A copper strap 50 mm wide hangs 264 mm down inside an RF unit and would swing if its foot were free. This part steadies that foot through a ceramic standoff, 16 mm in diameter and 30 mm long, tapped M4.

Measure heights from the case's mounting face and depths from its front. The standoff's axis runs front to rear on the case centre line at height 39 mm. The strap's front face is at depth 376 mm and is live at about 4 kV peak. The side panels are 176 mm apart inside and offer M4 screws from outside at depth 355 mm, heights 29 and 49 mm, on both sides.

Allow 10 N on the standoff in either direction, four times the weight of the strap's tail. The plugging force of the output is taken elsewhere. The space is ventilated, up to 60 °C. Yearly need: 400.

The standoff must be reached from both side panels, so the simplest part is a bar of sheet across the case. I cut it by laser from 2 mm 5052 and bend a 20 mm flange at each end toward the rear, where the panel screws are.

The strap's face at 376 mm less the 30 mm standoff puts the bar's rear face at 346 mm. The bar is 38 mm high, enough for two M4 clinch nuts 20 mm apart in each flange, which stop it from tilting.

With 10 N at mid-span and the ends taken as free to turn, the moment is 10 × 176 / 4 = 440 N mm. Across the 4.5 mm hole that gives about 20 MPa, and the bar gives by about 0.6 mm. A deeper section would gain nothing here.

The live strap keeps the standoff's full 30 mm from the bar.

The part in FreeCAD (millimetres):

```python
"""Output bracket."""

import FreeCAD as App
import Part
from FreeCAD import Vector

X = Vector(1, 0, 0)
Y = Vector(0, 1, 0)
CLEAR = {3: 3.4, 4: 4.5, 5: 5.5, 6: 6.6}
CLINCH = {3: (4.2, 6.3, 1.5), 4: (5.4, 7.9, 2), 5: (6.4, 8.7, 2)}  # hole, body, height
WIDTH = 180
T = 2  # all sheet is bent to an inner radius of its thickness
LIP, EDGE = 20, 11  # a flange and its screw line, from the outer corner
HALF, INNER = WIDTH / 2, WIDTH / 2 - T
BRACKET_Y, BRACKET_Z = 344, (20, 58)

SIDE_BRACKET = [Vector(-HALF, BRACKET_Y + EDGE, z) for z in (29, 49)]
BRACKET_POST = Vector(0, BRACKET_Y, sum(BRACKET_Z) / 2)


def block(half, y, depth, radius):
    """A block as high as the bracket, with its two upright edges at y rounded."""
    z0, z1 = BRACKET_Z
    box = Part.makeBox(2 * half, depth, z1 - z0, Vector(-half, y, z0))
    corners = [
        e for e in box.Edges
        if abs(e.CenterOfMass.y - y) < 0.01 and abs(e.CenterOfMass.z - (z0 + z1) / 2) < 0.01
    ]
    return box.makeFillet(radius, corners)


# A channel between the side panels
bracket = block(INNER, BRACKET_Y, LIP, 2 * T).cut(block(INNER - T, BRACKET_Y + T, LIP, T))

# Each side hole runs through both flanges
holes = [Part.makeCylinder(CLINCH[4][0] / 2, WIDTH, p, X) for p in SIDE_BRACKET]
holes.append(Part.makeCylinder(CLEAR[4] / 2, 2 * T, BRACKET_POST, Y))

result = bracket.cut(holes)
Part.show(result)
```
